A garden sprinkler needs a removable tail that joins the user's hose to its cast body. Distances are from the tail's sealing end.

- Body side: a G3/4 female thread (26.44 mm, pitch 1.814 mm), of which the tail enters about 8 mm. It seals on a flat rubber washer, 25 mm outside and 16 mm inside, resting on a ledge with a 19 mm hole.
- Hose side: bores of 12.7, 15.9 and 19 mm, each held by a 9 mm wide clip.
- The hose is pulled with 150 N when the sprinkler is dragged.
- Water at up to 4 bar in use and 6 bar in test; 20 L/min must pass through a bore of at least 8 mm.
- Sun, wet and soil; the user unscrews it by hand to rinse the washer.
- 100,000 a year, at low cost.

Injection-moulded polypropylene, UV-stabilised, doesn't corrode, and the split tool forms the thread at no extra cost.

Three shanks of 18.8, 15.6 and 12.4 mm slip into the three hoses. Each ends in two round beads 0.75 mm high, which are at least 1.2 mm wider than the hose's bore. The plain length behind them takes the clip together with the rear bead.

The bore steps down with the outside and keeps the wall at 1.7 to 1.9 mm along the shanks, for even cooling. It is still 8.6 mm at the hose end. The smallest shank has about 57 mm² of wall, so 150 N gives 2.6 MPa.

The sealing end is a flat ring from 19 to 23.6 mm, which bears fully on the washer. The thread starts behind a short plain nose that leads it in. It ends 18 mm from the sealing end, so part of it stays outside the body.

Two opposite wings on the tool's parting line, 2.5 mm thick and 32 mm across, give the user's hand its hold. All else that stays outside the body is round, and at its widest it is 26.2 mm of bare thread, too little to grip well. The wings stand 2.9 mm above the thread and 5.7 mm above the plain neck behind it. They run from 10 to 23 mm from the sealing end; there they clear both the body and the hose.

The model, in FreeCAD:

```python
"""Hose barb."""

from math import radians, tan

import FreeCAD as App
import Part
from FreeCAD import Vector

INLET_D = 26.44
INLET_PITCH = 1.814
PIPE_ANGLE, PIPE_TIP, PIPE_DEPTH, PIPE_PLAY = 55, 0.3, 1.16, 0.12  # flats for the rounded crests and roots
DRAFT = 0.7
BARB_L, THREAD_END, THREAD_START = 70, 18, 0.5
SHOULDER_D, SHOULDER_END = 20.6, 23.5
STEPS = ((18.8, 39), (15.6, 54), (12.4, BARB_L))  # shank and end of the steps for 3/4, 5/8 and 1/2 inch hose (ISO 1307)
BEAD_H, BEAD_L, STEP_RAMP = 0.75, 3.8, 1
NOSE_D, NOSE_L, NOSE_BORE, BARB_WALL = 23.6, 1.5, 19, 1.7
WING_SPAN, WING_T, WING_START, WING_END, WING_R = 32, 2.5, 10, 23, 2  # the hand's hold, between body and hose
LEAN = tan(radians(DRAFT))


def pipe_groove(root, rim):
    """One turn of a G3/4 groove about Z, which opens from the radius of its root to that of its rim."""
    wide = PIPE_TIP / 2 + abs(rim - root) * tan(radians(PIPE_ANGLE / 2))
    turn = Part.Wire(Part.makeHelix(INLET_PITCH, INLET_PITCH, root).Edges)
    profile = Part.makePolygon([
        Vector(root, 0, -PIPE_TIP / 2),
        Vector(rim, 0, -wide),
        Vector(rim, 0, wide),
        Vector(root, 0, PIPE_TIP / 2),
        Vector(root, 0, -PIPE_TIP / 2),
    ])
    return turn.makePipeShell([profile], True, True)


def barb_bore():
    # The barb's stepped water way, with draft for its core
    points, start = [Vector(0, 0, 0)], 0
    for r, end in ((NOSE_BORE / 2, THREAD_END), *[(d / 2 - BARB_WALL, end) for d, end in STEPS]):
        stop = end if end == BARB_L else end - 2 * STEP_RAMP
        points += [Vector(r, 0, start), Vector(r - (stop - start) * LEAN, 0, stop)]
        start = end + STEP_RAMP / 2
    half = Part.Face(Part.makePolygon([*points, Vector(0, 0, BARB_L), Vector(0, 0, 0)]))
    bore = half.revolve(Vector(0, 0, 0), Vector(0, 0, 1), 360)
    if bore.ShapeType != "Solid":
        bore = bore.Solids[0]
    steps = [e for e in bore.Edges
             if not e.Degenerated and isinstance(e.Curve, Part.Circle) and 1 < e.Curve.Center.z < BARB_L - 1]
    return bore.makeFillet(BARB_WALL, steps)


def barb_outside():
    """The barb without its water way: sealing nose, moulded G3/4 thread, two wings and three beaded steps."""
    crest = INLET_D / 2 - PIPE_PLAY
    groove = pipe_groove(crest - PIPE_DEPTH, crest + 0.1)
    points = [
        Vector(0, 0, 0),
        Vector(NOSE_D / 2, 0, 0),
        Vector(NOSE_D / 2, 0, NOSE_L),
        Vector(crest, 0, NOSE_L + 1),
        Vector(crest, 0, THREAD_END - 1),
        Vector(NOSE_D / 2, 0, THREAD_END),
        Vector(SHOULDER_D / 2, 0, THREAD_END + STEP_RAMP),
        Vector(SHOULDER_D / 2, 0, SHOULDER_END),
    ]
    profile = []
    start = SHOULDER_END
    for d, end in STEPS:
        points += [Vector(d / 2, 0, start + STEP_RAMP), Vector(d / 2, 0, end - 2 * BEAD_L)]
        profile += Part.makePolygon(points).Edges
        for z in (end - 2 * BEAD_L, end - BEAD_L):
            bead = Part.Arc(
                Vector(d / 2, 0, z),
                Vector(d / 2 + BEAD_H, 0, z + BEAD_L / 2),
                Vector(d / 2, 0, z + BEAD_L),
            )
            profile.append(bead.toShape())
        points = [Vector(d / 2, 0, end)]
        start = end
    profile += Part.makePolygon([*points, Vector(0, 0, BARB_L), Vector(0, 0, 0)]).Edges
    part = Part.Face(Part.Wire(profile)).revolve(Vector(0, 0, 0), Vector(0, 0, 1), 360)
    for k in range(int(THREAD_END / INLET_PITCH) + 2):
        part = part.cut(groove.translated(Vector(0, 0, THREAD_START + (k - 0.5) * INLET_PITCH)))
    # The wings lie on the parting line and fill the thread where they cross it
    wings = Part.makeBox(
        WING_T, WING_SPAN, WING_END - WING_START, Vector(-WING_T / 2, -WING_SPAN / 2, WING_START)
    )
    wings = wings.makeFillet(WING_R, [e for e in wings.Edges if abs(e.Curve.Direction.x) > 0.5])
    return part.fuse(wings)


result = barb_outside().cut(barb_bore())
Part.show(result)
```
